Pairs of road wheels on a tracked robot rock on a pivot between two plates. Design the fixed pin.

- The inner plate's outer face is the datum. An M8 screw comes through it and reaches 14 mm into the pin.
- The outer plate's inner face is at 45 mm. An M6 screw comes through it and reaches 11 mm in.
- The rocking arm's boss, with a flanged bronze bush at each end, is 42 mm long over the flanges. The flanges are 28 mm outside, and the bores measure 15.95 mm once pressed in. They bear over 14 mm each, flange included, centred 7 and 35 mm from the datum.
- The boss must swing freely but not wander along the pin by more than about half a millimetre.
- Load: up to 2 kN across the pin, 3 mm from the datum. Greased, muddy surroundings.
- Yearly need: 240.

The pin also spaces the two plates, so its length is 45 mm and both ends are faced square. Held at both ends, it bends little. The load lies outside the bushes' centres, so the inner one carries 2,000 × 32 / 28 = 2.3 kN. That makes about 35 MPa in the pin, round its tapped hole, and 10 MPa on the bronze. I choose C45 less for strength than for a smooth partner to the bushes, harder than their bronze. It is turned and zinc plated. The zinc is soft and rubs off where the bushes run, so there the grease must keep rust away; on the collar's rim and the ends it stays, but not on the collar's inner face, where the outer bush's flange rubs.

The running diameter is 15.88 mm, which leaves 0.07 mm for grease in the 15.95 mm bores. It ends at 42.3 mm in a 24 mm collar. The boss is thus trapped between plate and collar with 0.3 mm of end play, and no washer or clip is needed. The collar also gives the outer plate a broad seat.

The threads are M8, 15 mm deep, at the inner end, and M6, 13 mm deep, at the outer.

CAD program (CadQuery, mm):

```python
"""Bogie pin."""

import cadquery as cq

SPINE_Y = 266
SPINE_T = 6
PLATE_Y = 317
BOSS_L = 38
BUSH_FLANGE = 2
BOGIE_PLAY = 0.3
PITCH = {3: 0.5, 4: 0.7, 5: 0.8, 6: 1, 8: 1.25, 10: 1.5, 12: 1.75}


def tapped(d, depth):
    """What a blind tapped hole takes away under z = 0: the thread, the core hole and the drill's point."""
    core, floor = round(d - PITCH[d] + 0.01, 1), depth + 2 * PITCH[d]
    return (
        cq.Workplane("XZ")
        .polyline([
            (0, 0),
            (d / 2, 0),
            (d / 2, -depth),
            (core / 2, -depth),
            (core / 2, -floor),
            (0, -floor - 0.3 * core),
        ])
        .close()
        .revolve(360, (0, 0, 0), (0, 1, 0))
    )


SPACER_L = PLATE_Y - SPINE_Y - SPINE_T

shoulder = BOSS_L + 2 * BUSH_FLANGE + BOGIE_PLAY
head = (
    cq.Workplane("XY", origin=(0, 0, shoulder))
    .circle(24 / 2)
    .extrude(SPACER_L - shoulder)
    .faces("<Z").edges().chamfer(0.4)
    .faces(">Z").edges().chamfer(0.6)
)
pin = (
    cq.Workplane("XY")
    .circle(15.88 / 2)
    .extrude(shoulder)
    .faces("<Z").edges().chamfer(0.6)
    .union(head)
    .cut(tapped(8, 15).rotate((0, 0, 0), (1, 0, 0), 180))
    .cut(tapped(6, 13).translate((0, 0, SPACER_L)))
)

result = pin
```
